- Carries a knee drive's torque along the leg, between two pivots that fold sideways.
- Datum: the first pivot's axis. The second is parallel to it, 168 mm away.
- At each pivot a 14 mm axle runs in a dry bush, 16 mm outside and 10 long, which this part holds.
- Thrust washers 24 mm across bear on both faces round each bush.
- Beyond each axle the neighbouring lug has a flat step, 14.5 mm from the axis and square to the straight part. The part must swing 20° either way and then stop on this step.
- Load: a bending moment of 24 N m, either way, which tilts the part on its axles. It is the same along the whole length.
- Every gram hangs on the wearer's leg.
- 40 a year, used outdoors and with sweat.

The moment is constant, so the rod between the pivots has one section, 10 x 10 mm. It sees 24,000 / 167 = 144 MPa, about a third of what 7075-T6 bears. The 116 mm of rod bend by 24,000 x 116 / (71,000 x 833) = 0.047 rad, or 2.7°, which I accept for the mass.

The 10 mm thickness also matches the bush, so the whole part is one flat profile, milled from plate. Each end widens to 28 mm. Beside the 16 mm bore that leaves 12 x 10 mm, more than the rod has, and the washers lie fully on the face. Both mouths of each bore have a 0.3 mm lead-in for the bush.

The ends are shaped by the stop. Each has a slightly rounded nose 14.2 mm from the axis, which clears the step by 0.3, and flanks that fall away at 18°. Their rounded corners meet the step at about 20°.

The part in CadQuery (millimetres):

```python
"""Link. Lies along x, the pivots' axes along z.

The origin is midway between the pivots, at half the thickness; the datum, the first pivot's axis, is at x = -84.
"""

import math
import cadquery as cq

LINK = 168  # pivot to pivot
LEAD_IN = 0.3
WRAPPED_BUSH_OD = 16  # housing bore
ROD = 10
PADDLE_W, PADDLE_L, PADDLE_R = 28, 26, 3
EYE_R = 14.2
HEEL_ANGLE = 18
BLEND = 4.5

nose, knuckle = EYE_R, EYE_R * math.tan(math.radians(HEEL_ANGLE / 2))
corner = nose - (PADDLE_W / 2 - knuckle) * math.tan(math.radians(HEEL_ANGLE))
quarter = [(-PADDLE_L, ROD / 2), (-PADDLE_L, PADDLE_W / 2), (corner, PADDLE_W / 2), (nose, knuckle)]
half = [(LINK / 2 + u, v) for u, v in quarter] + [(LINK / 2 + u, -v) for u, v in quarter[::-1]]

link = cq.Workplane("XY").polyline(half + [(-u, -v) for u, v in half]).close().extrude(ROD / 2, both=True)

# housing bores, with a lead-in at both ends
link = (
    link.faces(">Z")
    .workplane(origin=(0, 0, 0))
    .pushPoints([(-LINK / 2, 0), (LINK / 2, 0)])
    .hole(WRAPPED_BUSH_OD)
    .edges("%CIRCLE")
    .chamfer(LEAD_IN)
)

# rod into paddles, paddle corners, noses
link = (
    link.edges("|Z")
    .filter(lambda e: math.isclose(abs(e.Center().y), ROD / 2, abs_tol=1e-4))
    .fillet(BLEND)
    .edges("|Z and (>Y or <Y)")
    .fillet(PADDLE_R)
    .edges("|Z and (>X or <X)")
    .fillet(EYE_R - 1)
)

result = link
```
